The middle shell of a servo motor holds the wound stator, joins two end shields and sheds about 290 W into still, misty air. Datum: front end face on the shaft axis; depths run rearward, angles clockwise from the top as seen from the rear.

- Length 304 mm, within a 140 mm square.
- Steel stator, 122 ± 0.055 diameter, depth 86 to 254, inserted from the rear; still gripped when 80 K warmer. A 4 mm pin enters from the top at 246.
- Shields at both ends: spigots 123.99 x 7; M6 screws reaching up to 11.7 in, on a 144 circle at 60, 120, 240 and 300°; a 4 mm dowel, 6 in, at 210° on the same circle.
- M10 bolts behind the front shield, on a 116.7 square, need spanner room.
- Connector on top: four M4, 47 across by 28 along, centred at 274.5, reaching 5.7 in; lead opening 28 x 20, R5, at 283; M5 earth screw at 259, 10 mm washer on bare metal.

Everything outside can run straight from end to end, so the body is a 6063-T6 extrusion, sawn, bored and drilled. Aluminium carries the heat, and 24 grooves, 3 deep, add about a fifth to the skin. The corners are hollowed, which leaves the M10 bolts 11.8 mm from their centres to the side walls.

The stator seat is bored to 121.8, an interference of 0.2 mm. Warming by 80 K takes (23 − 12) × 10⁻⁶ × 122 × 80 = 0.11 mm of it, so 0.09 mm still grips. A stator at its smallest, 0.055 mm less, leaves 0.04 mm, so the seat must be bored within ±0.02 mm. Behind the seat the bore is 124, so the stator slides in freely until it reaches its seat; a step down to 120 stops it at depth 86.

The end registers are 124 as well, which leaves 8 mm of wall at the thinnest place, holes aside. The connector's M4 holes stand where the wall is about 12 mm and stay blind. The earth screw gets a shallow 11 mm spot face, to be left unpainted.

The model, in CadQuery:

```python
"""Body. z runs rearward from the front end face, and y up.

STACK_END and the sizes that end in _AT count from the front shield's mounting face, FLANGE_T further forward.
"""

import math
import cadquery as cq

FRAME = 140
SHRINK_FIT = 0.2
PITCH = {2.5: 0.45, 3: 0.5, 4: 0.7, 5: 0.8, 6: 1, 8: 1.25}
FLANGE_T = 16
REGISTER_D = 124
TIE_PCD = 144
TIE_CLOCKS = (60, 120, 240, 300)
TIE_SCREW = 6
TIE_THREAD_DEEP = 14
DOWEL_CLOCK = 210
DOWEL_D = 4
DOWEL_L = 10
DOWEL_IN_SHIELD = 4
BODY_L = 304
BAND_W, GROOVE_W, GROOVE_PITCH, GROOVE_DEEP, GROOVES = 57, 4.2, 6, 3, 3
FIN_R, SCALLOP_R = 0.5, 11
LOBE = BAND_W / 2 + GROOVES * GROOVE_PITCH  # half the width of a face
BODY_BORE, REGISTER_DEEP = 120, 8
LEAD_HOLE_W, LEAD_HOLE_L, LEAD_HOLE_R, LEAD_HOLE_AT = 28, 20, 5, 299
STATOR_PIN_AT = 262
EARTH_AT = 275
EARTH_SCREW = 5
EARTH_SPOT_D = 11
SPOT_DEEP = 0.3
STATOR_OD = 122
STACK_AT = 102
STACK_L = 168
STACK_END = STACK_AT + STACK_L
STATOR_SEAT_D = STATOR_OD - SHRINK_FIT
CONNECTOR_AT = 290.5
BASE_SCREWS = (47, 28)
BASE_SCREW = 4
BASE_THREAD_DEEP = 7


def tan(degrees):
    return math.tan(math.radians(degrees))


def clock(radius, angle):
    return radius * math.sin(math.radians(angle)), radius * math.cos(math.radians(angle))


def on_circle(pcd, angles):
    return [clock(pcd / 2, angle) for angle in angles]


def top(at):
    """A workplane on the top face that looks outward, with its y toward the front."""
    return cq.Workplane(cq.Plane(origin=(0, FRAME / 2, at - FLANGE_T), xDir=(1, 0, 0), normal=(0, 1, 0)))


def half_section(*points):
    return cq.Workplane("XZ").polyline(points).close()


def tap_drill_depth(size, depth):
    return depth + 2.5 * PITCH[size]


def tapped_hole(size, depth):
    """The room of a blind thread, from z = 0 down, with the tap drill's end."""
    r, deep = (size - PITCH[size]) / 2, tap_drill_depth(size, depth)
    section = half_section((0, 0), (size / 2, 0), (size / 2, -depth), (r, -depth), (r, -deep), (0, -deep - r * tan(20)))
    return section.revolve(360, (0, 0, 0), (0, 1, 0)).val()


def quarters(points):
    """Four copies of a run of outline points, each a quarter turn on."""
    return [(x * c - y * s, x * s + y * c) for c, s in ((1, 0), (0, 1), (-1, 0), (0, -1)) for x, y in points]


def body_outline():
    face, floor = FRAME / 2, FRAME / 2 - GROOVE_DEEP
    side = []
    for k in range(GROOVES):
        a = BAND_W / 2 + k * GROOVE_PITCH
        side += [(face, a), (floor, a), (floor, a + GROOVE_W), (face, a + GROOVE_W)]
    side.append((face, LOBE))
    return quarters(side + [(LOBE, LOBE)] + [(y, x) for x, y in reversed(side)])


def from_axis(edge):
    return math.hypot(edge.Center().x, edge.Center().y)


TIE_HOLES = on_circle(TIE_PCD, TIE_CLOCKS)
DOWEL_HOLE = clock(TIE_PCD / 2, DOWEL_CLOCK)


def body_bore():
    """Outlines of the body's front register, and of its rear register and stator seat."""
    register, seat = REGISTER_D / 2, STATOR_SEAT_D / 2
    front = [(register + 0.4, 0), (register, 1.2), (register, REGISTER_DEEP), (BODY_BORE / 2, REGISTER_DEEP)]
    mouth = STACK_END - FLANGE_T + 1
    rear = [(register + 0.4, BODY_L), (register, BODY_L - 1.2), (register, mouth + 3), (seat, mouth), (seat, STACK_AT - FLANGE_T), (BODY_BORE / 2, STACK_AT - FLANGE_T)]
    return front, rear


front, rear = body_bore()

# only the four scallop corners lie within FRAME / 2 of the axis
body = (
    cq.Workplane("XY")
    .polyline(body_outline())
    .close()
    .extrude(BODY_L)
    .edges("|Z")
    .filter(lambda e: from_axis(e) > FRAME / 2)
    .fillet(FIN_R)
    .edges("|Z")
    .filter(lambda e: from_axis(e) < FRAME / 2)
    .fillet(SCALLOP_R)
)
body = body.cut(half_section((0, 0), *front, *reversed(rear), (0, BODY_L)).revolve(360, (0, 0, 0), (0, 1, 0)))

tie_hole = tapped_hole(TIE_SCREW, TIE_THREAD_DEEP)
for x, y in TIE_HOLES:
    for z, turn in ((0, 180), (BODY_L, 0)):
        body = body.cut(tie_hole.moved(cq.Location((x, y, z), (1, 0, 0), turn)))

body = body.cut(
    cq.Workplane("XY")
    .pushPoints([(*DOWEL_HOLE, 0), (*DOWEL_HOLE, BODY_L)])
    .cylinder(2 * (DOWEL_L - DOWEL_IN_SHIELD + 1), DOWEL_D / 2)
)
body = body.cut(top(LEAD_HOLE_AT).rect(LEAD_HOLE_W, LEAD_HOLE_L).extrude(-FRAME / 4).edges("|Y").fillet(LEAD_HOLE_R))

base_hole = tapped_hole(BASE_SCREW, BASE_THREAD_DEEP)
body = (
    body.copyWorkplane(top(EARTH_AT))
    .cboreHole(EARTH_SCREW, EARTH_SPOT_D, SPOT_DEEP, FRAME / 4)
    .copyWorkplane(top(STATOR_PIN_AT))
    .hole(DOWEL_D, FRAME / 4)
    .copyWorkplane(top(CONNECTOR_AT))
    .rarray(*BASE_SCREWS, 2, 2)
    .cutEach(lambda loc: base_hole.moved(loc), True)
)

result = body
```
